This part closes one side of the open bay under a mobile bench, and keeps feet and bags away from the cables inside. It carries no structural load but gets kicked.

The opening lies between two legs with faces 690 mm apart. Below is a 30 mm wide rail with a 1.2 mm floor sheet already lying on it. Above is another 30 mm wide rail, whose underside is 355 mm above the lower rail's top. Both rails have 8 mm slots for M5 hammer nuts: the lower along the middle of its top, the upper along its inner face, 15 mm above its underside. A drawer slide lies on that inner face too, from 22.5 mm above the underside upward, and the drawer runs 12.7 mm off the face. The floor sheet is slotted for shared screws 270 mm either side of the middle.

Nothing may stand out beyond the rails' outer faces. All screws are driven from inside the bay. Quantity: 300 a year.

A flat sheet would drum and would have nothing to screw to, so the panel is a shallow channel. It is laser-cut from 1.2 mm DC01, folded and powder coated.

It is 688 mm long and 352.8 mm high. That leaves 1 mm at each leg and 1 mm under the upper rail, after the floor sheet has taken its 1.2 mm. The wall stands 1 mm inside the rails' outer faces.

The lower flange is 29 mm deep and lies on the floor sheet, so one pair of screws holds both. Its slots have 34 mm of travel along the rail. The upper flange passes under its rail and turns up in a 22 mm lip against the inner face, where a screwdriver in the bay can reach before the drawer goes in. The lip ends 21 mm above the rail's underside, 1.5 mm short of the drawer slide. The lip's holes are slotted 2 mm in height, because the folded height and the frame's opening will never agree exactly.

The part in OpenSCAD (millimetres):

```openscad
// Side panel.
// Stands on the floor sheet at z = 0, which is 1.2 above the lower rail's top; +y points into the bay.

$fn = 96;
eps = 0.01;

SIDES = [-1, 1];
CLEAR_5 = 5.5;
THIN = 1.2;
BAR = 30;
LEG_Y = 360;
LEG_FOOT = 105;
INNER_Y = LEG_Y - BAR / 2;
SLIDE_Z = 535;
BAY_FLOOR = LEG_FOOT + BAR;
PANEL_FLANGE = 29;
PANEL_SLOT = 34;
SIDE_SCREW_Y = 270;
// a folded panel is this much smaller than its opening, and its lip is slotted to suit
PANEL_PLAY = 1;
PANEL_LIP = 22;
LIP_SLOT = 2;

FLOOR_TOP = BAY_FLOOR + THIN;
SIDE_PANEL_H = SLIDE_Z - 1.5 * BAR - FLOOR_TOP - PANEL_PLAY;

// A round-ended slot along the x axis, cut down from z = 0.
module slot(width, travel, depth) {
    translate([0, 0, -depth - eps])
        linear_extrude(depth + 2 * eps)
            hull()
                for (i = SIDES)
                    translate([i * travel / 2, 0]) circle(d = width);
}

function way(a, b) = (b - a) / norm(b - a);
function aside(u) = [-u[1], u[0]];

// One face of a square bend at p, from way u to way v; side is 1 for left, -1 for right.
// The bend's inner radius is t, its outer radius 2 * t.
function bend(p, u, v, t, side) =
    let (
        turn = sign(u[0] * v[1] - u[1] * v[0]),
        r = 1.5 * t - side * turn * t / 2,
        centre = p + (v - u) * 1.5 * t,
        steps = $fn / 4
    )
    [for (k = [0:steps]) let (a = 90 * k / steps) centre + r * (u * sin(a) - v * cos(a))];

// One face of the sheet, from end to end of the path.
function face(path, t, side) =
    let (n = len(path) - 1)
    [
        path[0] + aside(way(path[0], path[1])) * side * t / 2,
        for (i = [1:n - 1])
            each bend(path[i], way(path[i - 1], path[i]), way(path[i], path[i + 1]), t, side),
        path[n] + aside(way(path[n - 1], path[n])) * side * t / 2
    ];

// Sheet whose middle follows path in the YZ plane, extruded along x.
module folded(path, t, length) {
    left = face(path, t, 1);
    right = face(path, t, -1);
    translate([-length / 2, 0, 0])
        rotate([90, 0, 90])
            linear_extrude(length)
                polygon(concat(right, [for (i = [len(left) - 1:-1:0]) left[i]]));
}

// A wall with its flanges turned toward +y. The lower is slotted over its rail's middle at y = 0;
// the upper stays clear of its rail, and ends in a lip that lies on that rail's inner face.
module channel_panel(length, height, screw_x) {
    t = THIN;
    wall = THIN / 2 + 1 - BAR / 2;
    lip = (BAR + THIN) / 2;
    tip = wall - t / 2 + PANEL_FLANGE;

    difference() {
        folded([
            [tip, t / 2],
            [wall, t / 2],
            [wall, height - t / 2],
            [lip, height - t / 2],
            [lip, height + PANEL_LIP]
        ], t, length);

        for (i = SIDES) {
            translate([i * screw_x, 0, t])
                slot(CLEAR_5, PANEL_SLOT, t);

            // On the panel's lip, over the slot in the upper rail's inner face.
            translate([i * screw_x, BAR / 2 + THIN, height + PANEL_PLAY + BAR / 2])
                rotate([-90, 0, 0])
                    rotate([0, 0, 90])
                        slot(CLEAR_5, LIP_SLOT, t);
        }
    }
}

channel_panel(2 * (INNER_Y - PANEL_PLAY), SIDE_PANEL_H, SIDE_SCREW_Y);
```
